Fingers must be kept off a toothed belt drive on the outside of an upright plate, in a chamber where people load parts. The large pulley is 98.4 mm across its flanges, and its centre is the datum; for someone who faces the drive, x runs to the left and y up. The small one, 50.6 mm across, sits 160.7 mm away to the left, 5° above the horizontal, and moves 1.5 mm either way for tensioning. Four bolts move with it, at 45° on a 52 mm circle round its centre; their heads are 11.8 mm across and lie on the plate. The drive stands up to 38 mm off the plate. The plate has M4 threads at (−65, 0), (0, −65) and (140, −34). The belt runs at 0.3 m/s and the guard carries no load. Five guards are made a year, and some 190 mm is free in front of the plate.

The shape that hugs two unequal pulleys is a tapered hood with rounded ends. Folding it would take several welded pieces, and five a year pay for no mould, so it is printed from PA12 powder in one piece.

Outside radii are 58 and 37 mm, joined by tangents. With a 2.5 mm wall that leaves 6.3 mm round the large pulley and 9.2 mm round the small one, 7.7 mm when it is moved out to tension the belt. The bolt heads come closer: they reach 31.9 mm from the small pulley's centre, which leaves 2.6 mm to the wall, and 1.5 mm when moved out. The hood is 44 mm high and 41.5 deep inside, 3.5 mm clear of the drive.

Three ears of 12 mm radius and 3 mm thickness take the M4 screws outside the wall, where a key reaches them. The outer rim is rounded to 3 mm, because hands pass it during loading.

The model, in CadQuery:

```python
"""Drum belt guard. A hood over both pulleys, with three ears on the plate.

The plate's face is z = 0 and the hood stands out towards -z, so x runs to the left for someone who faces the drive.
"""

import math
import cadquery as cq

DRUM_CENTRES = 160.72
REDUCER_ANGLE = 5
REDUCER_AT = (DRUM_CENTRES * math.cos(math.radians(REDUCER_ANGLE)), DRUM_CENTRES * math.sin(math.radians(REDUCER_ANGLE)))
DRUM_GUARD_RS, DRUM_GUARD_H, DRUM_GUARD_WALL, DRUM_GUARD_EARS, EAR_R = (58, 37), 44, 2.5, ((-65, 0), (0, -65), (140, -34)), 12
CLEAR = {3: 3.4, 4: 4.5, 5: 5.5, 6: 6.6, 8: 9, 12: 13.5}


def on_circle(centre, r, angle):
    a = math.radians(angle)
    return (centre[0] + r * math.cos(a), centre[1] + r * math.sin(a))


def belt_outline(shrink):
    r1, r2 = (r - shrink for r in DRUM_GUARD_RS)
    drum, far = (0, 0), REDUCER_AT
    spread = math.degrees(math.acos((r1 - r2) / DRUM_CENTRES))
    sides = [REDUCER_ANGLE + side * spread for side in (-1, 1)]
    return (
        cq.Workplane("XY")
        .moveTo(*on_circle(drum, r1, sides[0]))
        .lineTo(*on_circle(far, r2, sides[0]))
        .threePointArc(on_circle(far, r2, REDUCER_ANGLE), on_circle(far, r2, sides[1]))
        .lineTo(*on_circle(drum, r1, sides[1]))
        .threePointArc(on_circle(drum, r1, REDUCER_ANGLE + 180), on_circle(drum, r1, sides[0]))
        .close()
    )


hood = belt_outline(0).extrude(-DRUM_GUARD_H).faces("<Z").edges().fillet(3)
ears = cq.Workplane("XY").pushPoints(DRUM_GUARD_EARS).circle(EAR_R).extrude(-3)
cavity = belt_outline(DRUM_GUARD_WALL).extrude(-(DRUM_GUARD_H - DRUM_GUARD_WALL))
holes = cq.Workplane("XY").pushPoints(DRUM_GUARD_EARS).circle(CLEAR[4] / 2).extrude(-3)

guard = hood.union(ears).cut(cavity).cut(holes)

result = guard
```
